On a pneumatic toggle clamp this piece joins the piston rod to the toggle link and to the hand lever's links. Datum: the 8 mm toggle pin, on the rod's line; mm.
- Rod: M5 stud, 8 long; its shoulder sits 38 behind the pin.
- Toggle link: 6 thick, eye radius 7, swinging in the middle plane.
- Rollers on the pin start 5.6 either side of that plane.
- Hand lever: a 5 mm pin, 16 behind; its links start 3.7 either side.
- Lever bosses, 14.5 diameter, lie 13 to one side of the rod's line. Over the stroke their centre is 7.4 to 49.4 behind the pin.
- Shut, it strikes a flat hard stop 9 ahead of the pin. The stop has a 6 mm hole on the rod's line.
- Loads: 1.7 kN at the lever's pin either way, 1.7 kN on the stop.
- Quantity: 600 a year.

Small sections take repeated blows here, so I mill the clevis from tempered 42CrMo4. Nose, slot and both pin holes are cut in one set-up, because the distance from pin to nose sets where the toggle locks.

The fork is 11 mm thick, just inside the rollers. A 6.4 mm slot for the link leaves two cheeks of 2.3 mm, and it starts 7.5 mm behind the pin to clear the link's eye. The cheeks land on the stop either side of its hole, on about 18 mm², or some 90 MPa.

Behind the fork the neck is 7 mm thick, so the lever's links pass with 0.2 mm. From about 7 mm behind the pin the clevis is 10 mm wide instead of 13: its edge then clears the bosses by 0.75 mm, where the full width would hit them. The 5 mm hole leaves 2.5 mm on each side, at 1,700/35 = 49 MPa. The M5 thread is 9.5 mm deep.

The part in build123d (millimetres):

```python
"""Clevis."""

from functools import cache
from math import radians, tan
from build123d import *

SLIP = 0.03  # goes on the hole where a pin of standard size slides
PITCH = {4: 0.7, 5: 0.8}
RUN_OUT = 2  # pitches that a blind hole is drilled past its thread
MOUTH = 0.5  # by which a thread's countersink is wider than the thread
POINT = 140  # angle of a drill's point
LINK_PIN_BACK = 16  # behind the roller pin
PIN_D = 8
SLOT_W = 6.4
CLEVIS_W, CLEVIS_T, CLEVIS_NOSE, CLEVIS_NOSE_R, CLEVIS_TAIL = 13, 11, 9, 4.5, 38
CLEVIS_SLOT, CLEVIS_FORK, CLEVIS_NECK, CLEVIS_THREAD = 7.5, 11, 7, 9.5
CLEVIS_NECK_W, CLEVIS_WAIST, CLEVIS_WAIST_R = 10, (-6, -2), 6  # clears the bosses of the lever's cranks
LINK_PIN_BODY = (5, 7.2)


def rounded(*corners):
    """A polygon through (x, y) or (x, y, radius)."""
    with BuildSketch(mode=Mode.PRIVATE) as shape:
        with BuildLine():
            Polyline([c[:2] for c in corners], close=True)
        make_face()
        for x, y, *radius in corners:
            if radius:
                fillet(shape.vertices().sort_by_distance((x, y, 0))[0], radius[0])
    return shape.sketch


def turned(*points, mode=Mode.ADD):
    """Revolves an outline of (diameter, z) about z; a third number chamfers that corner."""
    with BuildSketch(Plane.XZ, mode=Mode.PRIVATE) as section:
        with BuildLine():
            Polyline([(d / 2, z) for d, z, *_ in points], close=True)
        make_face()
        for d, z, *size in points:
            if size:
                chamfer(section.vertices().sort_by_distance((d / 2, z, 0))[0], size[0])
    return revolve(section.sketch, Axis.Z, mode=mode)


def drilled(d, depth):
    """The room of a blind hole, with the drill's point, down from z = 0."""
    with BuildPart(mode=Mode.PRIVATE) as hole:
        turned((0, 0), (d, 0), (d, -depth), (0, -depth - d / 2 / tan(radians(POINT / 2))))
    return hole.part


@cache
def tapped(d, depth):
    """The room of a blind metric thread with its countersink and tap drill, down from z = 0."""
    with BuildPart(mode=Mode.PRIVATE) as hole:
        turned((0, 0), (d + MOUTH, 0), (d, -MOUTH / 2), (d, -depth), (0, -depth))
        add(drilled(d - PITCH[d], depth + RUN_OUT * PITCH[d]))
    return hole.part


def facing(point, normal):
    return Location(Plane(point, z_dir=normal))


def clevis_outline():
    w, neck = CLEVIS_W / 2, CLEVIS_NECK_W / 2
    half = [(CLEVIS_NOSE, w, CLEVIS_NOSE_R), (CLEVIS_WAIST[1], w, CLEVIS_WAIST_R), (CLEVIS_WAIST[0], neck, CLEVIS_WAIST_R), (-CLEVIS_TAIL, neck)]
    return rounded(*[(x, -y, *r) for x, y, *r in half[::-1]], *half)


with BuildPart() as clevis:
    extrude(clevis_outline(), CLEVIS_NECK / 2, both=True)
    with BuildSketch() as fork:
        add(clevis_outline())
        split(bisect_by=Plane.YZ.offset(-CLEVIS_FORK))
    extrude(fork.sketch, CLEVIS_T / 2, both=True)
    with Locations((-CLEVIS_SLOT, 0)):
        Box(CLEVIS_TAIL, CLEVIS_W, SLOT_W, align=(Align.MIN, Align.CENTER, Align.CENTER), mode=Mode.SUBTRACT)
    Hole((PIN_D + SLIP) / 2)
    with Locations((-LINK_PIN_BACK, 0)):
        Hole(LINK_PIN_BODY[0] / 2)
    with Locations(facing((-CLEVIS_TAIL, 0, 0), (-1, 0, 0))):
        add(tapped(5, CLEVIS_THREAD), mode=Mode.SUBTRACT)

result = clevis.part
```
